This is the roof of a small racing quadcopter, 500 a year. It joins the tops of four standoffs, shelters the circuit boards and carries the video gear.

Taking the frame's centre as datum and x toward the tail, the standoffs are at (±25, ±18), 5 mm across and tapped M3. Their screws are 6 mm long and need at least 4 mm of thread. A camera 28 mm wide stands between the front pair and must be able to tilt up past the plate. A video transmitter is held down near the middle by a cable tie up to 4 mm wide. Its antenna socket, with a 1/4-36 thread, goes on the centre line at the tail.

Landing upside down can put 50 N on the middle. Every gram counts, the parts budget is tight, and the plate mustn't short the electronics.

Glass-epoxy sheet insulates, costs little and can be routed without a tool, which suits 500 a year. At 1.5 mm thick it leaves the screws 4.5 mm of thread.

The outline is about 75 x 57 mm. At the nose, two horns flank a round notch up to 32 mm wide. Ahead of x = -26 it is wide enough for the 28 mm camera to tilt up between them.

Two chevron openings take the transmitter's tie, with a bar of laminate between them for it to pull on. Their corners have a 1.2 mm radius, which a 2 mm cutter can reach. A 7 mm hole near the tail passes the 6.35 mm antenna thread and leaves about 3 mm of laminate behind it.

Hooked ovals cut into both sides take out weight. The weakest section, across a chevron between the ovals, is still 20 mm wide. With 50 N on it, 22.5 mm from one pair of standoffs and 27.5 mm from the other, the stress is (50 x 22.5 x 27.5 / 50) / (20 x 1.5² / 6) = 83 MPa, against about 415.

The part in build123d (millimetres):

```python
"""Top plate."""

from build123d import *

PLATE_T = 1.5
STANDOFF_X, STANDOFF_Y = 25, 18
M3_HOLE = 3.2  # clears the standoffs' M3 screws
HORN = (-37.7, 15.5)
HORN_R, HORN_TIP_R = 19, 1
SHOULDER, SHOULDER_R = (-31, 24.6), 9
SIDE_R = 95
HIP, HIP_R = (30.3, 22.1), 5
POINT_X, POINT_R = 38.5, 7
CAMERA_NOTCH_X = -17.6
SCALLOP_Y, SCALLOP_R, SCALLOP_SWEEP, SCALLOP_END_R, SCALLOP_MOUTH = 16.5, 17, 32, 4.7, 17.8
CHEVRON_X, CHEVRON_Y = 5.1, 6.7
CHEVRON_END, CHEVRON_APEX = (4.7, 8.3), (7.3, 12.5)  # inner and outer edge, from CHEVRON_X
CHEVRON_R = 1.2
ANTENNA_X, ANTENNA_D = 31.2, 7  # passes a 1/4-36 SMA socket
QUADRANTS = [(1, 1), (-1, 1), (-1, -1), (1, -1)]
STANDOFFS = [(i * STANDOFF_X, j * STANDOFF_Y) for i, j in QUADRANTS]


def corners(sketch, *points):
    """The sketch's corners nearest to these points and to their mirror images across X."""
    return [sketch.vertices().sort_by_distance((x, side * y, 0))[0] for x, y in points for side in ((1, -1) if y else (1,))]


def scallop():
    """The hooked oval in each side of the top plate, open toward +Y."""
    with BuildSketch() as cut:
        with BuildLine():
            floor = JernArc((0, SCALLOP_Y), (1, 0), SCALLOP_R, SCALLOP_SWEEP)
            end = JernArc(floor @ 1, floor % 1, SCALLOP_END_R, 180 - SCALLOP_SWEEP)
            Line(end @ 1, (0, (end @ 1).Y))
            mirror(about=Plane.YZ)
        make_face()
        with Locations((0, SCALLOP_Y + SCALLOP_END_R)):
            Rectangle(SCALLOP_MOUTH, SCALLOP_R, align=(Align.CENTER, Align.MIN))
    return cut.sketch


def chevron():
    """A tie opening of the top plate, pointing to +X."""
    with BuildSketch() as cut:
        with BuildLine():
            Polyline((CHEVRON_APEX[1], 0), (CHEVRON_END[1], CHEVRON_Y), (CHEVRON_END[0], CHEVRON_Y), (CHEVRON_APEX[0], 0))
            mirror(about=Plane.XZ)
        make_face()
        fillet(cut.vertices(), CHEVRON_R)
    return cut.sketch


side_cut, tie_cut = scallop(), chevron()
with BuildPart() as plate:
    with BuildSketch() as outline:
        with BuildLine():
            TangentArc((CAMERA_NOTCH_X, 0), HORN, tangent=(0, 1))
            RadiusArc(HORN, SHOULDER, HORN_R)
            RadiusArc(SHOULDER, HIP, SIDE_R)
            Line(HIP, (POINT_X, 0))
            mirror(about=Plane.XZ)
        make_face()
        for point, radius in ((HORN, HORN_TIP_R), (SHOULDER, SHOULDER_R), (HIP, HIP_R), ((POINT_X, 0), POINT_R)):
            fillet(corners(outline, point), radius)
        with PolarLocations(0, 2):
            add(side_cut, mode=Mode.SUBTRACT)
    extrude(amount=PLATE_T)
    with BuildSketch():
        with Locations((CHEVRON_X, 0)), PolarLocations(0, 2):
            add(tie_cut)
    extrude(amount=PLATE_T, mode=Mode.SUBTRACT)
    with Locations((ANTENNA_X, 0)):
        Hole(ANTENNA_D / 2)
    with Locations(*STANDOFFS):
        Hole(M3_HOLE / 2)

result = plate.part
```
